Job: the last gear and output shaft of a servo, turning endlessly at up to 55 rpm and stalling at 2.55 N m, with up to 102 N sideways at the shaft's tip.

Heights from the gearbox joint face:
- Lower bearing, 6 x 13 x 3.5 mm, on a fixed post, from 0.2 to 3.7 mm. Its outer ring turns with this part.
- Upper bearing, 6 x 12 x 3 mm, held in the cover from 8.6 to 11.6 mm. Its inner ring slips onto this part. Allow 0.2 mm of end play.
- Driving pinion: 13 teeth, module 0.4, shift +0.35, 11 mm away, with teeth from 1.35 to 5.75 mm. Ratio 42:13.
- A wheel passes overhead at 5.75 mm; leave 0.6 mm. From there up to 8.25 mm its teeth reach to 3.6 mm from this part's axis.
- The post stands in a well 15.6 mm wide, whose rim reaches up to 1 mm.
- An O-ring, 5.8 x 0.8 mm, just above the upper bearing, is pushed on over the tip.
- The cover ends at 13.2 mm. Above it the arm needs a 25-tooth spline, 5.9 mm over the tips, for a 4 mm deep socket, and an M3 thread.

Rain reaches the tip. 50,000 a year.

The lower bearing overlaps the teeth in height, so the wheel has to be hollow and hold it inside. With a spline at the other end, that is a lot to cut from bar; metal injection moulding forms it in one piece. The thread is tapped and the two bearing seats are ground.

The teeth carry 2.55 / 0.0084 = 304 N. On 3.8 mm of face the root stress is about 540 MPa, so I use 16MnCr5, case-hardened at the wheel. Between tooth roots and bearing seat 1.27 mm remains. The seat is 12.99 mm, a press, because that ring turns under load; the upper journal is 5.99 mm, a slip fit.

At the spline's root, 5.2 mm with a 3 mm thread inside, stall torque gives about 104 MPa in shear. The spline's tip is at 17.3 mm, 4.1 mm clear of the cover. Two 20 degree lead-ins bring the O-ring over the spline and onto the journal. Nickel plating protects the exposed end.

The part in CadQuery (millimetres):

```python
"""Output gear. Its lower end lies at z = 0, which is 0.2 mm above the gearbox joint face."""

from math import acos, cos, pi, radians, sin, tan
import cadquery as cq


class Gear:
    def __init__(self, module, teeth, shift, backlash=0.02, pressure_angle=20):
        self.module, self.teeth, self.shift = module, teeth, shift
        self.backlash, self.pressure_angle = backlash, pressure_angle


shift = 0.35
output_wheel = Gear(0.4, 42, -shift, 0.03)


def tip_d(gear):
    return gear.module * (gear.teeth + 2 + 2 * gear.shift)


def root_d(gear):
    return gear.module * (gear.teeth - 2.5 + 2 * gear.shift)


end_play, rest = 0.2, 0.05  # along each axis in all, more than post and cover stray together; the gap under each gear on the driving pinion's axis
gear_gap = 0.3  # left between two gears that overlap in plan, when each has floated as far as it can toward the other
lead_in = 0.3
top_bush_z = 8.5
third_wheel_w = 2.5
output_wheel_w = 3.8
stub_proud = 0.15
third_top = top_bush_z - end_play + 2 * rest
third_wheel_z = third_top - stub_proud - third_wheel_w
output_wheel_z = third_wheel_z - 2 * rest - gear_gap - end_play - output_wheel_w
upper_bearing = (6, 12, 3)
lower_bearing = (6, 13, 3.5)
steel_press = 0.01  # the lower outer ring turns under the load and must grip; it loses 0.006 of its 0.013 to 0.02 of clearance (MC5)
upper_bearing_z = 8.6
hub_d = 6.7
journal_play = 0.01
relief_d = 11.2
relief_h = 0.25
web_t = 1.2
skirt_d = 15
output_z = output_wheel_z + output_wheel_w - web_t - relief_h - lower_bearing[2]
spline_teeth, spline_d, spline_root_d, spline_land, spline_taper = 25, 5.9, 5.2, 0.1, 0.04  # the standard 25T servo spline
spline_tip_z, spline_l, spline_chamfer, spline_sink_d = 17.3, 4.7, 0.45, 4.2  # an arm with a socket 4 deep clears the cover
seal_lead_angle, seal_lead_l = 20, 0.6
seal_lead_rise = seal_lead_l * tan(radians(seal_lead_angle))
arm_screw_d, arm_screw_pitch, arm_thread_l, arm_drill_l = 3, 0.5, 6, 8  # M3 for the arm's screw
output_l, hub_top, skirt_h = spline_tip_z - output_z, upper_bearing_z - end_play - output_z, output_wheel_z - output_z


def polar(r, angle):
    return r * cos(angle), r * sin(angle)


def flank(gear, top_d, points):
    """Radius and half the tooth's angle along an involute flank, from its foot to the diameter top_d."""
    pitch_r, pressure = gear.module * gear.teeth / 2, radians(gear.pressure_angle)
    base_r = pitch_r * cos(pressure)
    thickness = gear.module * (pi / 2 + 2 * gear.shift * tan(pressure)) - gear.backlash
    involute = lambda angle: tan(angle) - angle
    foot = max(base_r, root_d(gear) / 2 + 0.35 * gear.module)
    radii = [foot + (top_d / 2 - foot) * (k / (points - 1)) ** 1.5 for k in range(points)]
    return [(r, thickness / 2 / pitch_r + involute(pressure) - involute(acos(min(base_r / r, 1)))) for r in radii]


def toothed(gear, z):
    """The outline, at height z, of a spur gear with rounded roots and a tooth on +X."""
    side, root_r, pitch = flank(gear, tip_d(gear), 5), root_d(gear) / 2, 2 * pi / gear.teeth
    (foot_r, foot), (tip_r, tip) = side[0], side[-1]
    outline = cq.Workplane("XY", origin=(0, 0, z)).moveTo(*polar(foot_r, -foot))
    for k in range(gear.teeth):
        middle = k * pitch
        outline = (
            outline.spline([polar(r, middle - half) for r, half in side[1:]], includeCurrent=True)
            .threePointArc(polar(tip_r, middle), polar(tip_r, middle + tip))
            .spline([polar(r, middle + half) for r, half in side[-2::-1]], includeCurrent=True)
            .threePointArc(polar(root_r, middle + pitch / 2), polar(foot_r, middle + pitch - foot))
        )
    return outline.close()


def spline_corners(size):
    pitch = 2 * pi / spline_teeth
    return [polar(size * d / 2, (k + shift) * pitch + hand * spline_land / d) for k in range(spline_teeth) for d, shift in ((spline_d, 0), (spline_root_d, 0.5)) for hand in (-1, 1)]


journal_r, spline_r, foot = (upper_bearing[0] - journal_play) / 2, spline_d / 2, output_l - spline_l
seat_r, seat_h, core_r = (lower_bearing[1] - steel_press) / 2, lower_bearing[2], (arm_screw_d - arm_screw_pitch) / 2

hub = cq.Solid.makeCone(hub_d / 2 + 0.05, hub_d / 2, hub_top - skirt_h, (0, 0, skirt_h))
wheel = (
    toothed(output_wheel, skirt_h)
    .extrude(output_wheel_w)
    .union(cq.Workplane(obj=hub))
    .edges("%CIRCLE")
    .filter(lambda e: e.Length() > hub_d)
    .sort(lambda e: e.Center().z)[0]
    .fillet(0.2)
)

# Skirt and journal; the spline's grooves run out in the seal's lead-in
shaft = (
    cq.Workplane("XZ")
    .polyline([(0, 0), (skirt_d / 2, 0), (skirt_d / 2, skirt_h), (journal_r, skirt_h), (journal_r, foot),
               (journal_r - seal_lead_rise, foot + seal_lead_l), (0, foot + seal_lead_l)])
    .close()
    .revolve(360, (0, 0, 0), (0, 1, 0))
)

arm_spline = (
    cq.Workplane("XY", origin=(0, 0, foot))
    .polyline(spline_corners(1))
    .close()
    .workplane(offset=spline_l)
    .polyline(spline_corners(1 - spline_taper / spline_d))
    .close()
    .loft(ruled=True)
)

# Seat of the lower bearing, relieved over its inner ring
seat = (
    cq.Workplane("XZ")
    .polyline([(0, 0), (seat_r + lead_in, 0), (seat_r, lead_in), (seat_r, seat_h), (relief_d / 2, seat_h),
               (relief_d / 2, seat_h + relief_h), (0, seat_h + relief_h)])
    .close()
    .revolve(360, (0, 0, 0), (0, 1, 0))
)

# Countersunk, tapped hole, and the spline's chamfer, which ends in the seal's lead-in
screw_hole = (
    cq.Workplane("XZ", origin=(0, 0, output_l))
    .polyline([(0, 0), (0, -arm_drill_l - 0.45), (core_r, -arm_drill_l), (core_r, -arm_thread_l), (arm_screw_d / 2, -arm_thread_l),
               (arm_screw_d / 2, (arm_screw_d - spline_sink_d) / 2), (spline_sink_d / 2, 0)])
    .close()
    .revolve(360, (0, 0, 0), (0, 1, 0))
)
knee = spline_chamfer - seal_lead_rise
tip_chamfer = (
    cq.Workplane("XZ", origin=(0, 0, output_l))
    .polyline([(spline_r - spline_chamfer, 0), (spline_r - seal_lead_rise, -knee), (spline_r, -knee - seal_lead_l), (spline_r, 0)])
    .close()
    .revolve(360, (0, 0, 0), (0, 1, 0))
)

result = wheel.union(shaft).union(arm_spline).cut(seat).cut(screw_hole).cut(tip_chamfer)
```
